Under a stool's seat plate, the socket for the gas column needs a second hold below the first, so that a leaning sitter can't rock it. Heights are from the underside of the plate's dish, on the column axis. The dish's floor is flat out to a radius of 35 mm and then curves upward. The socket is 32 mm in diameter and ends 30 mm down; a collar on it, 35 mm across, faces downward at 27.5 mm. Sitters lean mostly forward and back, with 1,000 N up to 210 mm from the axis. The piece is welded to both neighbours. Fingers must have room below it, so it may not hang lower than the socket. Quantity: 20,000 a year.

A leaning sitter makes up to 210 Nm. With the two holds about 30 mm apart, that puts 7 kN sideways into this piece. It is a U of 2.5 mm S355MC: the floor takes the force from the socket, and two legs carry it up to the dish.

The legs stand to the left and right, so a forward lean loads them in their own plane, where they are stiff. They keep their full 54 mm length right up to the dish, where the bending is greatest. With 46 mm legs in S235, I estimate that the ends of their 3 mm fillet welds to the dish would yield with the load beyond about 130 mm, 80 mm short of the 210 mm that sitters reach. A weld's strength in bending grows with nearly the square of its length, so 54 mm gives a third more. That and half as much again in yield strength from S355MC take the limit to about 260 mm. Thicker sheet wouldn't fit: the socket's collar leaves 2.5 mm for the floor before it hangs lower than the socket.

The U is 30 mm high and 52 mm wide at the floor, and its legs lean out by 3°. Wider, such long legs would run too far up the dish's curve. Their top corners reach just past the dish's flat, leaving gaps of up to 0.5 mm that the weld fills.

A 32.2 mm hole passes the socket, whose collar stands on the floor. A progressive die pierces, bends and cuts it off.

CAD program (FreeCAD, mm):

```python
"""Bracket. Its legs keep their full length up to the dish, where they carry a sitter who leans forward or back.

z = 0 is the underside of its floor, 30 below the underside of the dish.
DISH_DEPTH and BRACKET_Z are measured from the underside of the flat plate, 20 above that of the dish.
"""

from math import radians, tan

import FreeCAD as App
import Part
from FreeCAD import Vector

DISH_DEPTH = 20
BRACKET_T, BRACKET_Z, BRACKET_HALF, BRACKET_LEAN = 2.5, -50, 26, 3
BRACKET_LONG = 54  # from front to back; it sets the strength of the welds to the dish
CUP_D = 32


def slope(angle):
    return tan(radians(angle))


def channel(half, height, lean, t, length):
    """A U of sheet along Y that stands on z = 0, bent at a radius of one thickness; its legs lean outward."""

    def block(inset):
        foot = half - inset * slope(45 - lean / 2)
        top = foot + (height - inset) * slope(lean)
        corners = [(-foot, inset), (foot, inset), (top, height), (-top, height), (-foot, inset)]
        outline = Part.makePolygon([Vector(x, -length / 2, z) for x, z in corners])
        solid = Part.Face(outline).extrude(Vector(0, length, 0))
        bends = [
            e
            for e in solid.Edges
            if all(abs(v.Z - inset) < 1e-6 for v in e.Vertexes)
            and abs(e.Vertexes[0].X - e.Vertexes[-1].X) < 1e-6
        ]
        return solid.makeFillet(2 * t - inset, bends)

    return block(0).cut(block(t))


BRACKET_H = -DISH_DEPTH - BRACKET_Z

bracket = channel(BRACKET_HALF, BRACKET_H, BRACKET_LEAN, BRACKET_T, BRACKET_LONG).cut(
    Part.makeCylinder(CUP_D / 2 + 0.1, 3 * BRACKET_T, Vector(0, 0, -1.5 * BRACKET_T))
)

result = bracket
Part.show(result)
```
